A gear motor behind our instrument's deck turns a stopcock on a removable cartridge by 90 degrees. Design the piece that joins them.

The deck's front face is zero, and all parts share one axis. The motor's shaft, 4 mm across with a flat 1.5 mm from its axis, ends at 10 mm. The heads of the motor's two screws, 5.7 mm across, stand 1.65 mm in front of the deck, 8.5 mm to either side of the axis along x. The stopcock's blade comes straight in along the axis until its tip is at 21 mm. It is 9.5 mm wide and 2.6 mm thick, with the last 1.6 mm tapering to 0.8 mm. It may arrive up to 40 degrees out of line, and must then follow the motor within 6 degrees. The cartridge's back lies at 33 mm.

The motor has no position sensor. Two fixed posts, 10 mm across and 33 mm high, must end its turn; their axes stand at (16, 6.5) and (-6.5, -16) from ours. In the first position the blade lies along x.

The motor's current is limited, so that it gives at most 0.32 N m. Ethanol gets here. 300 a year.

Three jobs share this axis: hold the shaft, catch the blade and stop the turn. They sit one behind the other in a turned aluminium cylinder, 16 x 25.5 mm, anodised against wiping. It clears the posts by 4 mm. It starts 2.5 mm in front of the deck, and so clears the motor's screw heads by 0.85 mm.

- **Shaft end:** a 4.05 mm bore, 10 mm deep, with an M3 set screw that bears on the flat.
- **Blade end:** a slot 3.5 mm wide and 8 mm deep. The blade has 0.9 mm of play in it, so it lags by about 5.5 degrees at most. The mouth flares to 7.5 mm, wide enough to catch the thin tip at 40 degrees and turn it into line. The slot's floor stays 1 mm behind the tip.
- **Stop:** a 2.98 mm cross hole takes a pressed 3 mm pin, parallel to the slot. The pin's side meets each post 1.5 mm off the axis, exactly 90 degrees apart. The full torque gives 0.32 / 0.016 = 20 N there. The hole lies in the solid part between bore and slot.

The part in FreeCAD (millimetres):

```python
"""Coupling. z = 0 is its motor end, 2.5 mm in front of the deck's front face; z points to the cartridge."""

from math import radians, tan
import FreeCAD as App
import Part
from FreeCAD import Vector


def both_sides(half):
    return half + [(-c[0], *c[1:]) for c in half[::-1]]


def face(points):
    return Part.Face(Part.makePolygon(points + points[:1]))


COUPLING_L, COUPLING_SLOT, COUPLING_MOUTH, SET_SCREW_Z, STOP_PIN_Z, STOP_PIN_HOLE = 25.5, (3.5, 8), 7.5, 4, 13.5, 2.98
COUPLING = [(2.025, 0), (7.5, 0), (8, 0.5), (8, COUPLING_L - 0.5), (7.5, COUPLING_L), (0, COUPLING_L), (0, 10), (2.025, 10)]

half = COUPLING_SLOT[0] / 2
lead = (COUPLING_MOUTH / 2 - half) / tan(radians(30))

body = face([Vector(x, 0, z) for x, z in COUPLING]).revolve(Vector(0, 0, 0), Vector(0, 0, 1), 360)

slot = both_sides([(COUPLING_MOUTH / 2, COUPLING_L), (half, COUPLING_L - lead), (half, COUPLING_L - COUPLING_SLOT[1])])
body = body.cut(face([Vector(-9, y, z) for y, z in slot]).extrude(Vector(18, 0, 0)))

body = body.cut(Part.makeCylinder(3 / 2, 9, Vector(0, 0, SET_SCREW_Z), Vector(1, 0, 0)))
body = body.cut(Part.makeCylinder(STOP_PIN_HOLE / 2, 18, Vector(-9, 0, STOP_PIN_Z), Vector(1, 0, 0)))

result = body.removeSplitter()
Part.show(result)
```
